- The fixed pin on which one end of a garden roller turns; it stays in the frame's arm for good.
- Datum: the arm's face on the drum side, distances toward the drum.
- Arm: 4 mm of mild steel with an 8 mm hole, countersunk at 90 degrees to 11.5 mm on the far face. Nothing may stand out there.
- Thrust washer: 10.5 mm bore, 16 mm across, lying from 3.6 to 4.6 mm. It needs a face to run against, with about 0.6 mm of gap.
- Plastic bush: about 10.3 mm bore, from 5.2 to 16.7 mm. Beyond it the 12.9 mm bore of the axle tube is open.
- Load: 335 N across the bush's middle, 11 mm from the datum, and 120 N along the axle, with the arm free to float 1.2 mm either way.
- Wet and grit; 30,000 a year.

A short stepped pin at 30,000 a year suits cold heading from wire. C10C steel is soft enough to head and then to rivet. Zinc protects the running surface.

The 8 mm spigot is riveted to fill the countersink, so the outside is flush. At its root the load gives 335 x 11 / 50.3 = 73 MPa. The collar, 16 x 3 mm, is drawn against the arm. It steadies the pin and gives the thrust washer its running face, with the 0.6 mm gap.

The journal is 10 mm, for about 0.3 mm of play in the bush. It runs 24 mm beyond the collar, which is 10 mm past the bush's inner end, so the bush is filled along its whole length wherever the arm floats. A 1.5 mm chamfer leads it in, and a 0.2 mm radius eases the corner at the collar. It reaches 10.4 mm across at the collar's face, and the washer's bore is 10.5 mm, so the washer can lie flat. A 0.5 mm radius would reach 11 mm, and the washer would ride on it, about 0.07 mm off the face. The small radius is enough, as the journal bears only 335 x 8 / 98.2 = 27 MPa there.

The model, in CadQuery:

```python
"""Stub axle."""

import cadquery as cq

TUBE_WALL = 2
ARM_FLAT_T = 2 * TUBE_WALL
STUB_D = 10
STUB_L = 24
STUB_CHAMFER = 1.5
STUB_COLLAR_D = 16
STUB_COLLAR_T = 3
STUB_ROOT_R = 0.2  # stays inside the thrust washer's 10.5 bore
SPIGOT_D = 8
RIVET_HEAD_D = 11.5  # fills a 90 degree countersink


def stub_journal():
    """The collar stands on z = 0 and the journal above it."""
    return (
        cq.Workplane("XY")
        .circle(STUB_COLLAR_D / 2)
        .extrude(STUB_COLLAR_T)
        .faces(">Z")
        .workplane()
        .circle(STUB_D / 2)
        .extrude(STUB_L)
        .faces(">Z")
        .edges()
        .chamfer(STUB_CHAMFER)
        .faces("|Z")
        .faces("<Z[1]")
        .edges(cq.selectors.RadiusNthSelector(0))
        .fillet(STUB_ROOT_R)
    )


def rivet():
    """The stub's spigot as set, and so the arm's countersunk hole: from z = 0 down through the flat."""
    head_t = (RIVET_HEAD_D - SPIGOT_D) / 2
    return (
        cq.Workplane("XZ")
        .polyline(
            [
                (0, 0),
                (SPIGOT_D / 2, 0),
                (SPIGOT_D / 2, -ARM_FLAT_T + head_t),
                (RIVET_HEAD_D / 2, -ARM_FLAT_T),
                (0, -ARM_FLAT_T),
            ]
        )
        .close()
        .revolve(360, (0, 0, 0), (0, 1, 0))
    )


result = stub_journal().union(rivet())
```
